Please design the fixed lever of a pair of adjustable pliers, 100,000 a year. Datum: the pivot's second position, in the plane where the levers lap.

- The pivot locks at 15 positions, 3.1 mm apart, from 3.1 mm above datum to 40.3 mm below, on a line 43.5° to the tool's length.
- The jaw is square to that line, tooth tips 15.8 mm above datum.
- The lock is an 18.4 mm disc with four cross ribs, 1.4 mm wide, 1 mm high, undercut 7°. Its two legs pass through this lever, 8.2 mm wide and 18 mm over their ends.
- A retaining flange slides 6.9 mm behind the plane.
- The other lever's stop crown, 18 mm below the pivot and reaching 3.75 mm behind the plane, must be caught from position 3 on, at 3 to 5° of swing up to position 10, rising to 13° at the last.
- A push-on grip starts 62 mm below datum.

Loads: 2.2 kN on the lock, 4 kN on the stop. Wet, gritty, oiled.

The lever must be tough as a handle and hard at its ribs and teeth, so I drop forge it in 42CrMo4, broach the slot, ribs and teeth, mill the stop, harden to 50 HRC and grind it.

The slot is 8.4 mm wide, 0.2 mm more than the legs. Its length is 43.4 mm of travel, 18 mm of legs and 0.35 mm spare at each end, 62.1 mm in all. The spare lets the ribs take the load before a leg touches.

The channels are 1.7 mm wide and 1.25 mm deep. Their loaded flank overhangs by 7° to draw the lock in, and a small slope on the other flank leads it home.

The stop is a ledge 4.25 mm deep along the inner edge. Its wall swings outward toward the last positions, which gives the larger lever angles there.

The handle tapers so that the grip slides on. It bends 1.2° from 60 mm below datum, back toward the plane of the jaws.

The model, in build123d:

```python
"""Slotted half."""

from functools import cache
from math import radians, tan
from build123d import *

HALF_THICK = 6.75  # 13.5 over the joint
MILL_STOCK, GRIND_STOCK = 1.2, 0.2
FORGED = HALF_THICK + GRIND_STOCK
NOSE_TAPER = [(47, 4, 0), (25, FORGED, 80)]
DRAFT, EDGE_ROUND, FOOT_ROUND = 5, 0.6, 2
ROOT_ROUND = 0.5  # in the corners of pockets and steps, against quench cracks
SLOT_ANGLE = 46.5
SLOT = Rot(0, 0, -SLOT_ANGLE)
SLOT_WIDTH, SLOT_CORNER = 8.4, 1.6
PIERCED_WIDTH, PIERCED_DRAFT = 5.4, 7  # the slot as forged and pierced
SETTINGS, PITCH = 15, 3.1
FIRST_SETTING, LAST_SETTING = -PITCH, (SETTINGS - 2) * PITCH
LEG_SPAN = 18
OVERRUN = 0.35
SLOT_MIDDLE = SLOT * Pos((FIRST_SETTING + LAST_SETTING) / 2, 0)
SLOT_LONG = LAST_SETTING - FIRST_SETTING + LEG_SPAN + 2 * OVERRUN
RIB_WIDTH, RIB_SPAN, FIELD_LONG, FIELD_CORNER = 1.4, 18.8, 64.6, 1.2
CHANNELS, CHANNEL_WIDTH = 20, PITCH - RIB_WIDTH
CHANNEL_DEPTH, UNDERCUT = 1.25, 7  # the loaded flank overhangs and draws the lock in
CHANNEL_ROUND, RIB_ROUND = 0.4, 0.3  # a rib's edge clears the root of the lock's rib
LEAD_LONG, LEAD_DEEP = 0.5, 0.35  # a slope on the other flank leads the lock in
UPPER_FACE = 15.8
UPPER_JAW = SLOT * Rot(0, 0, 90) * Rot(90, 0, 0) * Pos(0, 0, -UPPER_FACE)
JAW_ROOT, JAW_LONG = 17.5, 30
UPPER_GULLET = 18.7
TOOTH_PITCH = 2.25
GULLETS = range(11), 0, 35, 0.85  # 90 degree vees: which teeth, angle across the jaw, slope toward the nose, depth
CROSSHATCH = range(1, 10), 30, 30, 0.6


def uv(u, v, radius=0):
    """A corner on the shank."""
    corner = Vector(u, v).rotate(Axis.Z, -SLOT_ANGLE)
    return corner.X, corner.Y, radius


SLOTTED_OUTLINE = [
    uv(-14.5, 19, 1.6), uv(-14.5, 43.7, 1.6), (18.7, 43.7, 3.5), (-2.4, 42.2, 54), (-20.8, 25.4, 14), (-23, 15.5, 10),  # jaw and heel
    uv(-13.6, -11.5, 12), uv(58, -11.5, 15), (31.6, -68, 20),  # inner edge
    (26.4, -188, 1.4), (30, -188, 1.4), (38.2, -148, 200), (44.4, -105, 200),  # tang
    (47.7, -58, 100), uv(55.7, 13.1, 16), uv(32.5, 13.1, 15), uv(23, 11.5, 40),  # outer edge
    uv(-17, 11.1, 1.5), uv(-17.2, 17, 1)]  # throat
STOP_CAM = [uv(63, -18), uv(59, -12.2, 10), uv(43.6, -9.2, 10), uv(22, -9.2, 2),
            uv(18.4, -7.1, 6), uv(4.5, -8.8, 5), uv(1, -18)]  # a hollow under the other lever's hub lets the jaws meet
LEDGE_Z = -4.25
CAM_CHAMFER = 0.6  # the ribs' ends clear the radius at the root of the stop's crown
PARTING = -2.5
STRIP_Z, LAP_Z, PAD_Z, MARGIN_Z = -0.8, -1.1, -0.5, -1.5  # forged levels, all clear of the other lever's hub
CRANK_Y = -60
SLOTTED_SIDE = [(0, FORGED, 10), (-22, PAD_Z, 10), (CRANK_Y, PAD_Z, 100), (-190, 0.9, 0), (-190, -2.7, 0), (-54, -FORGED, 100)]
STEP_LINE, STRIP_LINE, LAP_FOOT = [(-30, 16.1), (0, 21.8)], [(-30, 11.1), (0, 16.8)], [(50, -25), (-30, -25)]
MARGIN = [(-24, 2.8, 0), (-15, 1.2, 0), uv(-13, -4), uv(-13, 16), uv(64, 16), uv(64, 6.5), uv(57, 9.2, 6), uv(53.4, 9.2, 2), uv(53.4, -10.2, 1.5), uv(58, -14), uv(0, -20)]
GUTTER, GUTTER_Z = [uv(-12, 8), uv(52, 8), uv(56, 10.3), uv(-12, 10.3)], -1.8  # along the outer ribs
PANEL = [(36.2, -45.3, 2.5), (44.2, -43.6, 2), (43.6, -61.3, 2.5), (35.5, -63.8, 2)]
PANEL_DEPTH, PANEL_DRAFT, MARGIN_DRAFT = 0.7, 35, 20
CROWN_CENTRE, CROWN_INNER, CROWN_OUTER = (20, -12.7), 46.5, 60
CROWN_TOP, CROWN_DROP = 7.1, 6
GROOVES, GROOVE_LONG, GROOVE_RADIUS, GROOVE_DEPTH, GROOVE_ANGLE = 7, 12, 0.8, 0.45, 169
FIRST_GROOVE, GROOVE_STEP = (-9, 25.7), (3, 2.3)


def outline(corners):
    """A face with its own radius at each corner."""
    with BuildSketch(mode=Mode.PRIVATE) as sketch:
        with BuildLine():
            FilletPolyline([c[:2] for c in corners], radius=[c[2] for c in corners], close=True)
        make_face()
    return sketch.face()


def slab(profile):
    """What lies inside a side view (y, z, radius)."""
    return extrude(Plane.YZ.offset(-60) * outline(profile), 120, dir=(1, 0, 0), mode=Mode.PRIVATE)


def rear(profile):
    """The rear edge of a side view that is symmetric."""
    return [(y, -z, r) for y, z, r in reversed(profile)]


def drafted(face, z, to, taper=DRAFT):
    """Extrudes a face from the level z to another, narrowing by the draft."""
    block = Solid.extrude(face.translate((0, 0, z - face.center().Z)), (0, 0, to - z))
    return block.draft(block.faces().sort_by(Axis.Z)[1:-1], Plane((0, 0, z), z_dir=(0, 0, to - z)), taper) if taper else block


def rim(part, way):
    """The edges round the front (1) or the back (-1) of a forging."""
    edges = [edge for face in part.faces() if way * face.normal_at().Z > 0.8 for edge in face.edges()]
    return [edge for edge in edges if edges.count(edge) == 1]


def recess(face, level, foot=FOOT_ROUND, taper=DRAFT):
    """The room of a step or pocket from the front down to a level, rounded at its foot."""
    block = drafted(face, HALF_THICK + 1, level, taper)
    return block.fillet(foot, block.faces().sort_by(Axis.Z)[0].edges())


def rack_profile():
    """Rib tops and undercut channels, as corners (u, z, radius) about the slot's middle."""
    half, overhang, end = CHANNEL_WIDTH / 2, CHANNEL_DEPTH * tan(radians(UNDERCUT)), FIELD_LONG / 2
    channel = [(-half - LEAD_LONG, 0, 0), (-half, -LEAD_DEEP, 0), (-half, -CHANNEL_DEPTH, CHANNEL_ROUND),
               (half + overhang, -CHANNEL_DEPTH, CHANNEL_ROUND), (half, 0, RIB_ROUND)]
    rack = [((n - (CHANNELS - 1) / 2) * PITCH + u, z, r) for n in range(CHANNELS) for u, z, r in channel]
    return [(-end, 0, 0), *rack, (end, 0, 0)]


def grind_faces():
    """Takes the stock off the front and the back of a forging."""
    for way in (1, -1):
        split(bisect_by=Plane((0, 0, way * HALF_THICK), z_dir=(0, 0, way)), keep=Keep.BOTTOM)


def vees(jaw, first, cut):
    """The root of each vee of one cut: y runs along it, and its flanks lie on x and z."""
    teeth, angle, slope, depth = cut
    return [jaw * Pos(first + n * TOOTH_PITCH, 0, -depth) * Rot(0, 0, angle) * Rot(0, -slope, 0) for n in teeth]


def cut_jaw(jaw, first):
    """Flattens a jaw, then cuts its gullets and the crosshatch."""
    corner = (Align.MIN, Align.CENTER, Align.MIN)
    with Locations(jaw * Pos(JAW_ROOT, 0)):
        Box(JAW_LONG, 3 * HALF_THICK, 2, align=corner, mode=Mode.SUBTRACT)
    for cut in (GULLETS, CROSSHATCH):
        with Locations(vees(jaw, first, cut)):
            Box(1.6, 3 * HALF_THICK, 1.2, align=corner, mode=Mode.SUBTRACT)


@cache
def flank_relief():
    """The crown of the upper jaw's flank and its deburring grooves, as solids to cut away."""
    with BuildPart() as crown:
        with BuildSketch(Plane((*CROWN_CENTRE, CROWN_TOP), x_dir=(1, 0, 0), z_dir=(0, -1, 0))):
            with BuildLine():
                arc = TangentArc((CROWN_INNER, 0), (CROWN_OUTER, -CROWN_DROP), tangent=(1, 0))
                Polyline(arc @ 0, (CROWN_OUTER, 0), arc @ 1)
            make_face()
        revolve(axis=Axis((*CROWN_CENTRE, 0), (0, 0, 1)), revolution_arc=150)
    flank = slab([*NOSE_TAPER, (0, FORGED, 0), (0, 0, 0), (NOSE_TAPER[0][0], 0, 0)]) - crown.part
    reliefs = [crown.part]
    for n in range(GROOVES):
        start, way = Vector(FIRST_GROOVE) + n * Vector(GROOVE_STEP), Vector(GROOVE_LONG, 0).rotate(Axis.Z, GROOVE_ANGLE)
        spots = [flank.find_intersection_points(Axis(start + way * f + (0, 0, 10), (0, 0, -1)))[0][0] for f in (0, 0.45, 1)]
        with BuildPart() as groove:
            with BuildLine():
                path = ThreePointArc([spot + (0, 0, GROOVE_RADIUS - GROOVE_DEPTH) for spot in spots])
            with BuildSketch(Plane(path @ 0, x_dir=path.normal(), z_dir=path % 0)):
                Circle(GROOVE_RADIUS)
            sweep()
            with Locations(Plane(path @ 0, x_dir=(0, 0, 1), z_dir=path.normal())):
                Sphere(GROOVE_RADIUS + 0.02)
        reliefs.append(groove.part)
    return reliefs


@cache
def slotted_forging():
    """Upper jaw, shank and tang as forged, trimmed and pierced."""
    with BuildPart() as forging:
        add([drafted(outline(SLOTTED_OUTLINE), PARTING, way * (HALF_THICK + 1)) for way in (1, -1)])
        add(slab([*NOSE_TAPER, *SLOTTED_SIDE, *rear(NOSE_TAPER)]), mode=Mode.INTERSECT)
        fillet(rim(forging, 1) + rim(forging, -1), EDGE_ROUND)
        for relief in flank_relief():
            add([relief, relief.mirror(Plane.XY)], mode=Mode.SUBTRACT)  # the back mirrors the front
        add(recess(outline([(*p, 0) for p in STEP_LINE + LAP_FOOT]), STRIP_Z), mode=Mode.SUBTRACT)  # step under the jaw
        add(drafted(outline([(*p, 0) for p in STRIP_LINE + LAP_FOOT]), HALF_THICK + 1, LAP_Z), mode=Mode.SUBTRACT)
        add(drafted(outline(MARGIN), 0, MARGIN_Z, MARGIN_DRAFT), mode=Mode.SUBTRACT)  # margins beside the ribs
        add(drafted(outline(GUTTER), MARGIN_Z, GUTTER_Z, MARGIN_DRAFT), mode=Mode.SUBTRACT)
        add(drafted(outline(PANEL), PAD_Z + 0.1, PAD_Z - PANEL_DEPTH, PANEL_DRAFT), mode=Mode.SUBTRACT)
        with BuildSketch(SLOT_MIDDLE, mode=Mode.PRIVATE) as field:
            RectangleRounded(FIELD_LONG, RIB_SPAN, FIELD_CORNER)
        add(drafted(field.sketch.face(), GUTTER_Z, MILL_STOCK))  # the ribs are broached from this pad
        with BuildSketch(SLOT_MIDDLE, mode=Mode.PRIVATE) as pierced:
            RectangleRounded(SLOT_LONG - SLOT_WIDTH + PIERCED_WIDTH, PIERCED_WIDTH, SLOT_CORNER)
        add([drafted(pierced.sketch.face(), PARTING, to, -PIERCED_DRAFT) for to in (2 * MILL_STOCK, -HALF_THICK - 1)], mode=Mode.SUBTRACT)
    return forging.part


with BuildPart() as half:
    add(slotted_forging())
    with BuildSketch(SLOT_MIDDLE):
        RectangleRounded(SLOT_LONG, SLOT_WIDTH, SLOT_CORNER)
    extrude(amount=HALF_THICK + 1, both=True, mode=Mode.SUBTRACT)
    with BuildSketch(SLOT_MIDDLE * Rot(90, 0, 0)):
        add(outline([(-FIELD_LONG / 2, HALF_THICK, 0), *rack_profile(), (FIELD_LONG / 2, HALF_THICK, 0)]))
    extrude(amount=RIB_SPAN / 2 + 3, both=True, mode=Mode.SUBTRACT)
    add(recess(outline(STOP_CAM), LEDGE_Z, ROOT_ROUND, 0), mode=Mode.SUBTRACT)
    add(drafted(outline(STOP_CAM), -CAM_CHAMFER, CAM_CHAMFER, -45), mode=Mode.SUBTRACT)
    cut_jaw(UPPER_JAW, UPPER_GULLET)
    grind_faces()

result = half.part
```
